Inside a closed, greased gear box, two equal idlers carry the drive from one motor to a pair of brush rollers. One design serves both places.

- The idlers mesh with each other at 42.5 mm between axes.
- Each also drives a steel roller pinion of 17 teeth, module 1.25, 20° flanks, 7.6 mm wide, 31.875 mm away. The motor's identical pinion meshes with one of them at the same distance.
- Each turns on a 686 ball bearing (13 mm outside, 5 mm wide) on a fixed pin. The bearing starts 1.3 mm in from the pinions' inner ends.
- The box's cover is 0.6 mm beyond the pinions' outer ends.
- Motor torque: 0.2 N m steady, 0.5 N m peak, at 1,200 rpm. Quiet running matters.
- 6,000 a year.

Two equal gears 42.5 mm apart at module 1.25 have 34 teeth each, and 17 + 34 teeth also fit the pinion's distance. They turn at 600 rpm.

The peak tooth force is 0.5 / 0.0106 = 47 N, about 13 MPa at the tooth's root. With rounded roots, acetal bears that in grease, and runs quieter against the steel pinions than steel would. Where the two idlers meet, acetal runs on acetal, so the grease matters.

Sharp corners at the roots would miss that: they can raise the 13 MPa there to 26 MPa or more, and acetal cracks from such notches. Both corners of each 1.3 mm root gap therefore have a radius of 0.4 mm, which holds the peak there to about 1.5 times 13, or 20 MPa; the mating tips, which stay 0.375 mm off the root, clear it.

Injection moulding wants even walls. The rim under the teeth and the hub round the bearing are both about 2.3 mm thick, joined by a 2.4 mm web in the middle of the 7.6 mm width.

The bearing presses into a 12.92 mm bore from the inner side, up to a lip with an 11 mm hole. The lip stops the gear from creeping inward along the bearing, and the cover limits it the other way.

The model, in FreeCAD:

```python
"""Idler."""

import math
import FreeCAD as App
import Part
from FreeCAD import Vector

TIGHT = 0.08


def polar(radius, degrees, z):
    return Vector(radius * math.cos(math.radians(degrees)), radius * math.sin(math.radians(degrees)), z)


GEAR_MODULE = 1.25
IDLER_TEETH = 34
ROOT_ROUND = 0.4  # radius in both corners of each root gap, against cracks
GEAR_X, GEAR_WIDE = 111.3, 7.6
IDLER_BEARING_X = 112.6


def slope(degrees):
    return math.tan(math.radians(degrees))


def ring(*profile):
    """A closed profile of (height, diameter) revolved about the z axis."""
    points = [Vector(d / 2, 0, h) for h, d in profile]
    face = Part.Face(Part.makePolygon(points + points[:1]))
    return face.revolve(Vector(0, 0, 0), Vector(0, 0, 1), 360)


def rod(*profile):
    """A solid of revolution through (height, diameter)."""
    return ring((profile[0][0], 0), *profile, (profile[-1][0], 0))


def teeth(count, z0, z1):
    """Involute teeth with 20 degree flanks, one of them on the x axis."""
    pitch = GEAR_MODULE * count / 2
    base, tip, root = pitch * math.cos(math.radians(20)), pitch + 0.95 * GEAR_MODULE, pitch - 1.25 * GEAR_MODULE

    def half(r):
        a = math.acos(base / max(r, base))
        return math.degrees((math.pi / 2 - 0.08) / count + slope(20) - math.radians(20) - math.tan(a) + a)

    def at(r, s, k):
        return polar(r, 360 * k / count + s * half(r), z0)

    def rounded(before, corner, after):
        """Three points of the arc that rounds a corner of the root."""
        a, b = (corner - before).normalize(), (after - corner).normalize()
        turn = a.getAngle(b)
        reach, sag = ROOT_ROUND * math.tan(turn / 2), ROOT_ROUND / math.cos(turn / 2) - ROOT_ROUND
        return corner - a * reach, corner + (b - a).normalize() * sag, corner + b * reach

    edges, start = [], max(base, root + ROOT_ROUND + 0.1)
    flank = (start, (start + tip) / 2, tip)
    for k in range(count):
        gap = at(start, 1, k), at(root, 1, k), at(root, -1, k + 1), at(start, -1, k + 1)
        near, far = rounded(*gap[:3]), rounded(*gap[1:])
        edges += [
            Part.Arc(*(at(r, -1, k) for r in flank)),
            Part.LineSegment(at(tip, -1, k), at(tip, 1, k)),
            Part.Arc(*(at(r, 1, k) for r in flank[::-1])),
            Part.LineSegment(gap[0], near[0]),
            Part.Arc(*near),
            Part.LineSegment(near[2], far[0]),
            Part.Arc(*far),
            Part.LineSegment(far[2], gap[3]),
        ]
    return Part.Face(Part.Wire([e.toShape() for e in edges])).extrude(Vector(0, 0, z1 - z0))


hub, rim, low = 17.6, GEAR_MODULE * (IDLER_TEETH - 2.5) - 4.6, IDLER_BEARING_X - GEAR_X

idler = teeth(IDLER_TEETH, 0, GEAR_WIDE)
for a, b in ((GEAR_WIDE / 2 + 1.2, GEAR_WIDE + 1), (GEAR_WIDE / 2 - 1.2, -1)):
    idler = idler.cut(ring((a, hub + 0.2), (a, rim - 0.2), (b, rim), (b, hub)))
idler = idler.cut(rod((-0.1, 13.8), (0.4, 13 - TIGHT), (low + 5, 13 - TIGHT), (low + 5, 11), (GEAR_WIDE + 1, 11)))  # bearing 686

result = idler
Part.show(result)
```
